This shaft carries and drives one overhung wheel of a robot vacuum cleaner. Distances are from the gearbox's middle plane, positive towards the wheel.

- Outer bush: 5 mm bore, from 6 to 14. Inner bush: 3 mm bore, from -6.8 to -10.8, in a blind seat that ends at -11.1. Both bores have 0.3 mm chamfers at their ends. They may be 0.18 mm out of line, and the shaft must still run free.
- Plastic gear: from -4.3 to 4.4, slid on from the inner end. Its bore is 5 mm with two flats 3.54 mm apart.
- An E-clip, DIN 6799 size 3.2, bears towards the gear at -4.9, with a 0.5 mm steel shim between them.
- Polypropylene wheel hub: blind 5 mm bore, from 14.1 to 26.1, joined for good.
- Load: 12 N at 22.3; 0.67 N m from gear to hub at stall.
- Quantity: 200,000 a year.

At this volume a headed blank beats turning from bar: heading gives the step and the flats, and the knurl is rolled. Only the clip's groove is turned, and both journals are ground.

The body is 4.94 mm and the inner journal 2.92 mm. With 0.06 mm of play over the 7.4 mm of outer bush between its chamfers, the shaft can tilt 0.06 / 7.4 × 17.1 = 0.14 mm at the near end of the inner one's bore, where it binds first and whose own play adds 0.04 mm: 0.18 mm in all. The journal has to be under 3.5 mm anyway, to pass the gear's flats and still be fully round.

The flats are 3.5 mm apart and run from the step to 4.4. They are the weakest section between gear and hub, with 670 / (0.22 × 4.5 × 3.5²) = 55 MPa at stall, which C10C stands.

A knurl 11.5 mm long on a 5.1 mm blank bites into the hub, and its chamfered end leads it in.

The part in CadQuery (millimetres):

```python
"""Axle."""

import cadquery as cq

LEAD_IN = 0.3
FINAL_HUB_HALF = 4.4
AXLE_D = 5
AXLE_FIT, JOURNAL_FIT = 0.06, 0.08  # the axle runs free with its bushes 0.18 out of line
AXLE_FLATS = 3.5
AXLE_BREAK = 0.2
JOURNAL_D = 3
AXLE_END_Z, AXLE_STEP_Z, AXLE_TOP_Z = -10.4, -6.4, 26.1
KNURL_D, KNURL_L = 5.1, 11.5  # DIN 82 RAA 0.5, drawn as its blank; the rolled crests stand 0.25 over it and bite 0.35 into the hub
KNURL_LEAD = 0.5
SHIM_T = 0.5
CLIP_GROOVE_D = 3.2
CLIP_T = 0.6
CLIP_GROOVE_W = CLIP_T + 0.05
CLIP_Z = -FINAL_HUB_HALF - SHIM_T  # the side of its groove towards the gear


def turned(corners):
    """A solid of revolution from corners (r, z)."""
    return cq.Workplane("XZ").polyline(corners).close().revolve(360, (0, 0, 0), (0, 1, 0))


def axle_profile():
    """Corners (r, z) of the axle, from the inner journal to the end in the hub."""
    r, journal = (AXLE_D - AXLE_FIT) / 2, (JOURNAL_D - JOURNAL_FIT) / 2
    return [
        (0, AXLE_END_Z), (journal - LEAD_IN, AXLE_END_Z), (journal, AXLE_END_Z + LEAD_IN), (journal, AXLE_STEP_Z), (r - AXLE_BREAK, AXLE_STEP_Z), (r, AXLE_STEP_Z + AXLE_BREAK),
        (r, CLIP_Z - CLIP_GROOVE_W), (CLIP_GROOVE_D / 2, CLIP_Z - CLIP_GROOVE_W), (CLIP_GROOVE_D / 2, CLIP_Z), (r, CLIP_Z),
        (r, AXLE_TOP_Z - KNURL_L), (KNURL_D / 2, AXLE_TOP_Z - KNURL_L), (KNURL_D / 2, AXLE_TOP_Z - KNURL_LEAD), (KNURL_D / 2 - KNURL_LEAD, AXLE_TOP_Z), (0, AXLE_TOP_Z),
    ]


def axle_flats():
    """What is missing from the round at the two flats that drive the final gear."""
    return (
        cq.Workplane("XY", origin=(0, 0, AXLE_END_Z))
        .rarray(AXLE_FLATS + AXLE_D, 1, 2, 1)
        .rect(AXLE_D, AXLE_D)
        .extrude(FINAL_HUB_HALF - AXLE_END_Z)
    )


result = turned(axle_profile()).cut(axle_flats())
```
